Encloses one corner of a low driverless carrier, round a swivelling castor and behind a laser scanner. Sizes from the vehicle's centre at floor level.

- The castor sweeps a 178 mm radius about (1270, 660). A round lid of 400 mm sits over it, on a rim at z 468.
- The body's side and end lie in the planes y 800 and x 1375. Top sheets lie at z 428; the foot is at z 80.
- It meets its twin at y 0 with a 2 mm gap, and screws to a frame rib at x 970 with M6 at y 782, z 150 and 360.
- On the corner's 45° line a 25 mm wide scanner arm passes out, up to z 145, with a 14.5 mm cable plug 30 mm to each side of it, at z 130. A lamp with a 22 mm stem sits above, at z 390.
- A stop button needs 48 mm at (1375, 0, 385), with an M4 screw at y 34.
- A lifting deck reaches over it, out to y 750. Its underside is at z 544, or 694 when raised.
- It must come off with the scanner, 183 mm high, in place.
- 120 a year; no press tools.

Without a press tool, the sheet may curve in one direction only. So it is one strip of 2 mm DC01, laser-cut flat, flanged on the brake and rolled. Round the castor it follows a 200 mm radius, which leaves 20 mm inside. Hollow curves of about 300 and 600 mm lead from there into the side and end planes, with 3 mm flats between the bends so that each can be rolled by itself.

The top edge is at z 428 but rises to 468 round the pod, to carry the lid. A 32 mm flange at x 970 takes two clinch nuts.

A notch 31 mm wide, open at the foot and 72 mm high, goes down over the arm. Lifted 110 mm, the foot stands at 190 mm, clears the scanner by 7 mm, and the cover draws off outward. Its rim then stands at 578 mm, so the deck is raised first: lowered, it leaves only 76 mm of lift. Two 20.2 mm holes beside the notch pass the cable plugs and take grommets. The stop button's hole is shared half and half with the twin. The outline's edges are broken by 0.3 mm before bending. So are the notch's: hands meet them when the cover is lifted, and a plain cut would leave them sharp.

The part in build123d (millimetres):

```python
"""Scanner cover. One half of an end, notched to go down over the scanner's arm."""

import math
from build123d import *

SKIN = 2
BEND = 2 * SKIN  # outside radius of a fold
EDGE_BREAK = 0.3  # on the cut edges that a hand meets, brushed on the flat blank
BODY_X, BODY_Y, BODY_BOTTOM, FRAME_TOP = 1375, 800, 80, 428
POD_X, POD_Y, POD_R, POD_TOP = 1270, 660, 200, 468
BLEND_ANGLE = 28  # a pod leaves the sides and the end at this angle
BLEND_FLAT = 3  # a flat between two rolled curves
FLANGE = 32
FLANGE_SCREW_Y, FLANGE_SCREW_Z = 782, (150, 360)
COVER_SEAM = 2
BUTTON_HOLE = 22.3
END_STOP_Z = 385
STOP_PLATE_HOLE = 48
STOP_SCREW_X = 34
LAMP_Z = 390
SCANNER_CABLE_HOLE = 20.2
SCANNER_CABLE_Z = 133
SCANNER_CABLE_ANGLE = 9
POD_ARC = 90 + 2 * BLEND_ANGLE
SIDE_RIB_SHEET = 6
SIDE_RIB_X = (124, 964)
ARM_NOTCH = (31, 72)  # its way through the skin
NOTCH_ANGLE = math.degrees(math.asin(ARM_NOTCH[0] / 2 / POD_R))  # half the notch, seen from the pod's axis
END_COVER_X = SIDE_RIB_X[1] + SIDE_RIB_SHEET
CLINCH_HOLE = {3: 4.2, 4: 5.4, 6: 8.7}
CUT = Mode.SUBTRACT


def polar(r, angle):
    return r * math.cos(math.radians(angle)), r * math.sin(math.radians(angle))


def shifted(points, x, y):
    return [(u + x, v + y) for u, v in points]


def both(half):
    return -half, half


def rounds(d, span, at=((0, 0),), on=Plane.XY, mode=Mode.ADD):
    """Cylinders square to a plane, between two heights above it."""
    with Locations(*[on.location * Pos(u, v, sum(span) / 2) for u, v in at]):
        Cylinder(d / 2, abs(span[1] - span[0]), mode=mode)


def holes(d, span, at=((0, 0),), on=Plane.XY):
    rounds(d, span, at, on, CUT)


def trace(start, heading, steps, left=0):
    """The edges beside a path. A step is a length, or (radius, degrees to the left)."""
    at, edges = Vector(*start), []
    way = lambda angle: Vector(*polar(1, angle))
    for step in steps:
        if isinstance(step, tuple):
            radius = math.copysign(*step)
            centre = at + way(heading + 90) * radius
            edges.append(Edge.make_three_point_arc(*[centre + way(heading + step[1] * f + 90) * (left - radius) for f in (0, 0.5, 1)]))
            heading += step[1]
            at = centre - way(heading + 90) * radius
        else:
            side = way(heading + 90) * left
            edges.append(Edge.make_line(at + side, at + side + way(heading) * step))
            at += way(heading) * step
    return edges


def band(start, heading, steps, near, far):
    """The face between two distances to the left of a path: the section of a bent sheet."""
    one, other = trace(start, heading, steps, near), trace(start, heading, steps, far)
    return Face(Wire([*one, *other, Edge.make_line(one[0] @ 0, other[0] @ 0), Edge.make_line(one[-1] @ 1, other[-1] @ 1)]))


def bent(section, span, on=Plane.XY, mode=Mode.ADD):
    extrude(on.offset(span[0]).location * section, span[1] - span[0], dir=on.z_dir, mode=mode)


def break_edges(sheet, spared=0):
    """Chamfers both sides of a sheet's cut faces, which are those as wide as it is thick, but spares those of one length."""
    across = lambda edge: math.isclose(edge.length, sheet, abs_tol=0.001)
    cuts = [face for face in faces() if any(map(across, face.edges())) and not math.isclose(face.area, spared * sheet, abs_tol=0.1)]
    chamfer([edge for face in cuts for edge in face.edges() if not across(edge)], EDGE_BREAK)


def blend(bulge):
    """Radius of the hollow curve that leads a flat onto a pod, and how far before the pod's centre it starts."""
    cos, sin = polar(1, BLEND_ANGLE)
    radii = (bulge - BLEND_FLAT * sin) / (1 - cos)
    return radii - POD_R, radii * sin + BLEND_FLAT * cos


SIDE_BLEND, SIDE_RUN = blend(POD_Y + POD_R - BODY_Y)
END_BLEND, END_RUN = blend(POD_X + POD_R - BODY_X)
SIDE_FLAT, END_FLAT = POD_X - SIDE_RUN - END_COVER_X - BEND, 2 * (POD_Y - END_RUN)
CORNER_PATH = [SIDE_FLAT, (SIDE_BLEND, -BLEND_ANGLE), BLEND_FLAT, (POD_R, POD_ARC), BLEND_FLAT, (END_BLEND, -BLEND_ANGLE)]
HALF_END, RETURN = (END_FLAT - COVER_SEAM) / 2, [(BEND, 90), FLANGE - BEND]
SCANNER_COVER_PATH = ((BODY_X, COVER_SEAM / 2), 90, [HALF_END, *CORNER_PATH[::-1], *RETURN])
PODS = [(POD_X, -POD_Y), (POD_X, POD_Y)]


def circle_path(r, start, angle, centre=(0, 0)):
    return shifted([polar(r, start)], *centre)[0], start + 90, [(r, angle)]


def pod_path(centre, start, angle):
    return circle_path(POD_R, start, angle, centre)


def radial(centre, angle):
    """The upright plane through a pod's axis that faces outward at that angle; its second axis is z."""
    return Plane((*centre, 0), x_dir=(*polar(1, angle + 90), 0), z_dir=(*polar(1, angle), 0))


def corner_cover(path, sign):
    """One rolled sheet from the frame rib to the middle of the end, standing higher round its pod."""
    centre, end = (POD_X, sign * POD_Y), (BODY_X - SKIN, BODY_X)
    bent(band(*path, 0, SKIN), (BODY_BOTTOM, FRAME_TOP))
    bent(band(*pod_path(centre, sign * 45 - POD_ARC / 2, POD_ARC), 0, SKIN), (FRAME_TOP, POD_TOP))
    notch = band(*pod_path(centre, sign * 45 - NOTCH_ANGLE, 2 * NOTCH_ANGLE), -1, SKIN + 1)
    bent(notch, (BODY_BOTTOM - 1, BODY_BOTTOM + ARM_NOTCH[1]), mode=CUT)  # before the edges are broken, so that its own are too
    break_edges(SKIN, POD_TOP - FRAME_TOP)  # the two short ones, where the raised rim stops, stay square: a collar welded there closes it to a full round
    holes(BUTTON_HOLE, (POD_R - 8, POD_R + 8), [(0, LAMP_Z)], radial(centre, sign * 45))
    holes(CLINCH_HOLE[6], (END_COVER_X, END_COVER_X + SKIN), [(sign * FLANGE_SCREW_Y, z) for z in FLANGE_SCREW_Z], Plane.YZ)
    holes(STOP_PLATE_HOLE, end, [(0, END_STOP_Z)], Plane.YZ)
    holes(CLINCH_HOLE[4], end, [(sign * STOP_SCREW_X, END_STOP_Z)], Plane.YZ)


with BuildPart() as cover:
    corner_cover(SCANNER_COVER_PATH, 1)
    for turn in both(SCANNER_CABLE_ANGLE):
        holes(SCANNER_CABLE_HOLE, (POD_R - 8, POD_R + 8), [(0, SCANNER_CABLE_Z)], radial(PODS[1], 45 + turn))

result = cover.part
```
